Job: a lid for the dirt basket of a pool robot. Water leaves the basket partly through the lid, so it must carry as much filter mesh as possible, and owners take it off by hand at every emptying.

Datum: centre of the basket's top, Z up, mm. The basket's rim is 130 x 288 with 9 mm corners and 2 thick, and juts 3 out from the basket's walls; inside it the opening is 120 x 278. The mesh panel is 116 x 274 and goes on the underside. The motor housing hangs 9.9 above the rim. There is room to X ±70 and Y ±150. When the robot is shut, stops 2.5 above the rim hold the lid's short ends down from Y ±136.

Suction pulls the lid upward with 0.8 kPa, or 4 kPa when the filter is blocked. Dirt must not escape then. 40,000 a year.

The stops hold only the ends, so under suction the long edges will bow upward. Instead of a stiff, heavy lid I give it a skirt 8 mm deep round the rim, which still overlaps when an edge lifts a few millimetres. Three ribs across, 6 mm high, stiffen the lid from side to side, but not along its edges. Those are held by the catches at Y ±90: at 4 kPa an edge carries 0.24 N/mm over the 180 mm between them and lifts 2 to 7 mm, depending on how much the catches' slots weaken it. That is less than the skirt's 8 mm. At rest the ribs stay 1.9 mm below the motor housing; when the filter is blocked, the middle one would bulge about 4 mm, so it comes up against the housing, which then stops it.

The plate is 2 mm thick with eight windows of 49 x 59 mm, 230 cm² of open mesh. A shallow inner lip frames the mesh. It has 0.3 mm of play in the basket, so it is the skirt, with 0.2 mm on the rim, that centres the lid.

PP bends repeatedly without cracking, which suits catches used at every emptying. There are two on each long side. A slot frees 44 mm of skirt around each 16 mm barb so that it can spring, and the same slot lets the mould reach the barb without slides. The skirt clears the rim by 0.2 mm. The slots open its top above the rim; there the catches hold the lid down, and the lip, 2.8 mm deep, keeps the dirt in.

The barbs are square on top, so pulling the lid up doesn't free them: the skirt must be drawn outward 0.8 mm at each, with about 17 N, and a plain skirt has only its smooth edge to pull on, 4 mm from the basket's wall. No fingertip fits in there. So the skirt has a tongue on its top at each barb, 16 mm wide and 6 mm high like the ribs, which a thumb on the lid pushes outward while the other hand lifts the lid by the rib beside it. The push also tips the freed strip of skirt, but the barb's edge lies 0.9 mm above the strip's middle and so moves outward with it. The tongue is 1.6 mm thick at its tip and 1.8 mm at its root, so it stands clear of the slot and the mould still needs no slides.

The model, in CadQuery:

```python
"""Basket lid. Snaps over the basket's rim, which lies between its skirt and its lip. Its catches and the robot's stops hold it down against the pump; skirt and ribs stiffen it."""

import math
import cadquery as cq

BASKET_L = 282
BASKET_W = 124
BASKET_WALL = 2
BASKET_RIM = 3
LID_SKIRT, LID_PLAY, LID_RIB, LID_PITCH = 8, 0.2, 6, 66
CATCH_Y, CATCH_SPAN, CATCH_W, BARB = 90, 44, 16, 0.8
WINDOWS = 4


def tan(angle):
    return math.tan(math.radians(angle))


def slab(length, width, start, end, draft=0.6, corner=0):
    """A rectangle at height start that narrows toward end."""
    less = abs(end - start) * tan(draft)
    sections = []
    for z, inset in ((start, 0), (end, less)):
        section = cq.Sketch().rect(length - 2 * inset, width - 2 * inset)
        if corner:
            section = section.vertices().fillet(corner - inset)
        sections.append(section.moved(cq.Location((0, 0, z))))
    return cq.Workplane("XY").placeSketch(*sections).loft(ruled=True)


def lid_catches(body):
    """Two catches on each long side: x points outward from the edge of the basket's rim."""
    return (
        body.translate((BASKET_W / 2 + BASKET_RIM, CATCH_Y, 0))
        .mirror("XZ", union=True)
        .mirror("YZ", union=True)
    )


t, grow = BASKET_WALL, 2 * (BASKET_RIM + LID_PLAY)

# These free the lengths of skirt that carry the barbs, so that they can spring.
catch_window = slab(1.6, CATCH_SPAN, -t - 0.1, t + 1, -1).translate((LID_PLAY - 0.75, 0, 0))
barb = (
    cq.Workplane("XZ")
    .polyline([(0.6, -t - 0.1), (-BARB, -t - 0.1), (-BARB, -t - 0.7), (0.6, -t - 5)])
    .close()
    .extrude(CATCH_W, both=True)
    .intersect(slab(10, CATCH_W, 0, -LID_SKIRT, 1))
)
# a thumb pushes it outward to free the barb; it stands on the skirt's top, clear of the slot
tongue = slab(1.6, CATCH_W, t + LID_RIB, t, -1).translate((LID_PLAY + t / 2 + 0.06, 0, 0))

windows = (
    cq.Workplane("XY")
    .rarray(BASKET_W / 2 - 6, LID_PITCH, 2, WINDOWS)
    .rect(BASKET_W / 2 - 13, LID_PITCH - 7)
    .extrude(t)
    .edges("|Z")
    .fillet(4)
)
lip = slab(BASKET_W - 2 * t - 0.6, BASKET_L - 2 * t - 0.6, 0, -2.8, 5, 7.7).cut(
    slab(BASKET_W - 7.8, BASKET_L - 7.8, -4, 1, 0, 6.1)
)
gate_post = (
    cq.Workplane("XZ")
    .polyline([(0, t), (1.5 + LID_RIB * tan(1), t), (1.5, t + LID_RIB), (0, t + LID_RIB)])
    .close()
    .revolve(360, (0, 0, 0), (0, 1, 0))
)

lid = (
    slab(BASKET_W + grow + 2 * t, BASKET_L + grow + 2 * t, t, -LID_SKIRT, 0.6, 9 + LID_PLAY + t)
    .cut(slab(BASKET_W + grow, BASKET_L + grow, 0, -LID_SKIRT, -0.6, 9 + LID_PLAY))
    .cut(windows)
    .union(lip)
)
for k in (-1, 0, 1):
    lid = lid.union(slab(BASKET_W, 1.6, t + LID_RIB, t, -1).translate((0, k * LID_PITCH, 0)))
lid = (
    lid.union(gate_post)
    .cut(lid_catches(catch_window))
    .union(lid_catches(barb))
    .union(lid_catches(tongue))
)

result = lid
```
